A 0.39 kg camera gimbal hangs from this part, which rests on four rubber dampers that keep a drone's vibration away from the picture; 100 are needed a year. The dampers, 14 mm across with 7 mm necks, stand on a 48 mm square about the pan axis, and the pan motor below, 35 mm across, has four M2.5 threads on a 19 mm circle and a hollow shaft whose leads come up through a 9 mm rubber bush. They run to the top of a plug, 22 mm wide, that stands 30 mm from the axis toward the tail, its top 1.5 mm below this part. The part sits in a well that leaves 34 mm to each side of the axis, 35 mm to the tail and 40.5 mm to the nose, must still clear it when the mount slides 7 mm forward, and carries about 58 N in a hard landing.

Four dampers and one motor give an X: a 35 mm disc that matches the motor, with a 14 mm wide arm to each damper. Material between the arms would add mass, and at the tail it would block the plug's leads and strike the plug when the dampers give.

Each damper takes about 15 N in a landing. With 16.4 mm from the disc's edge to the damper, a 14 × 2.5 mm arm sees 17 MPa, little for 6061-T6. The inner corners are rounded to 3 mm.

The arms reach 31 mm to each side of the axis, and as far to the nose and the tail. That leaves 3 mm at the well's sides, 4 mm at the tail and, with the mount slid forward, 2.5 mm at the nose.

The dampers' soft heads are pulled through 7 mm holes, so they need no screws. A 9 mm hole in the middle seats the rubber bush. Being flat, the part is cut by laser from sheet, then tumbled and anodised.

The model, in build123d:

```python
"""Damper carrier."""

import math
from build123d import *

SHEET = 2.5  # thickness
CLEAR_M25 = 2.9
BIG_MOTOR = (35, 15, 19, 2.5)
GROMMET_D = 9
DAMPER_PITCH = 48
DAMPER_D = 14
DAMPER_NECK = 7
CUT = Mode.SUBTRACT
SIDES = (-1, 1)


def discs(plane, centres, diameter):
    """A sketch of equal circles."""
    with BuildSketch(plane) as sketch:
        with Locations(*centres):
            Circle(diameter / 2)
    return sketch.sketch


def polar(radius, angle):
    return radius * math.cos(math.radians(angle)), radius * math.sin(math.radians(angle))


def grid(x_pitch, y_pitch, y=0):
    return [(sx * x_pitch / 2, y + sy * y_pitch / 2) for sy in SIDES for sx in SIDES]


def bolt_circle(diameter, start=45):
    return [polar(diameter / 2, start + 90 * k) for k in range(4)]


DAMPERS = grid(DAMPER_PITCH, DAMPER_PITCH)

with BuildPart() as carrier:
    with BuildSketch() as plan:
        for angle in (45, -45):
            SlotCenterToCenter(DAMPER_PITCH * math.sqrt(2), DAMPER_D, rotation=angle)
        Circle(BIG_MOTOR[0] / 2)
        fillet(plan.vertices().filter_by(lambda v: math.hypot(v.X, v.Y) < BIG_MOTOR[0] / 2 + 1 and min(abs(v.X), abs(v.Y)) > 1), 3)
    extrude(amount=SHEET)
    for centres, diameter in (([(0, 0)], GROMMET_D), (DAMPERS, DAMPER_NECK), (bolt_circle(BIG_MOTOR[2]), CLEAR_M25)):
        extrude(discs(Plane.XY, centres, diameter), SHEET, mode=CUT)

result = carrier.part
```
